One key on our controller has to be found by touch among flat ones: the home key. All heights are from the case's top surface, which the key shouldn't rise above.

It works in a 12.4 mm hole in a sunken panel, whose face is at -2.2 mm and underside at -3.7 mm. The next key is 20 mm away. Below sits a small switch on a board: its stem, 3.5 mm across, has its top at -5.5 mm, moves 0.3 mm and needs 1.6 N; its 6 mm square body begins at -7 mm. The stem's spring is all that lifts the key. The key goes in from below before the board and must not fall out through the hole.

Fingers only, indoors. 50,000 a year.

A dome tells the finger which key it is. It rises 1.9 mm from its rim and ends 0.1 mm below the case's top surface.

The key is 12 mm across, 0.2 mm clear of the hole all round. A 14 mm flange, 1 mm thick, keeps it in. At rest the flange hangs 0.35 mm under the panel, so the key stands on its switch and isn't pinched when the parts vary.

It is moulded in ABS and hollowed from below, with a 1.3 mm side wall and 1.5 mm at the crown; a solid dome would sink as it cooled. A central pin, 1.7 mm at its tip, reaches down to the stem at -5.5 mm. After the 0.3 mm stroke the flange is still well clear of the switch's body.

The tool parts under the flange, and the gate is on the flange's rim, hidden by the panel.

The part in OpenSCAD (millimetres):

```openscad
// Home key.

$fn = 96;

FINE = 0.5;
STRIP_DEEP = 2.2;
KEY_D = 12;
HOME_H = 1.9;
STRIP_UNDER = -3.7;
STRIP_BOARD = -10.5;
TACT_H = 5;
KEY_PLAY = 0.35;  // the key rests on its switch, its flange this far under the panel
KEY_FLANGE = STRIP_UNDER - KEY_PLAY;
KEY_FOOT = KEY_FLANGE - 1;
eps = 0.01;

function lean(height, angle = FINE) = abs(height) * tan(angle);

// A round cap from z0 to z1 with a crowned top.
module domed(r, z0, z1, crown) {
    top = z1 + crown;
    ball = (r^2 + crown^2) / (2 * crown);
    sweep = asin(r / ball);
    steps = 24;
    rotate_extrude()
        polygon([
            [0, z0],
            [r, z0],
            [r, z1],
            for (i = [1 : steps])
                let (a = sweep * (1 - i / steps))
                    [ball * sin(a), top - ball + ball * cos(a)]
        ]);
}

module key_flange() {
    translate([0, 0, KEY_FOOT])
        cylinder(h = KEY_FLANGE - KEY_FOOT, d = KEY_D + 2);
}

module key_pin(top) {
    z0 = top - 0.5;
    z1 = STRIP_BOARD + TACT_H;  // presses the switch
    translate([0, 0, z1])
        cylinder(h = z0 - z1, r1 = 0.9 - lean(z1 - z0), r2 = 0.9);
}

rim = 0.2 - STRIP_DEEP;

module key() {
    difference() {
        union() {
            domed(KEY_D / 2, KEY_FLANGE - eps, rim, HOME_H);
            key_flange();
        }
        domed(KEY_D / 2 - 1.3, KEY_FOOT - eps, rim - 0.9, HOME_H - 0.6);
    }
    key_pin(rim + HOME_H);
}

key();
```
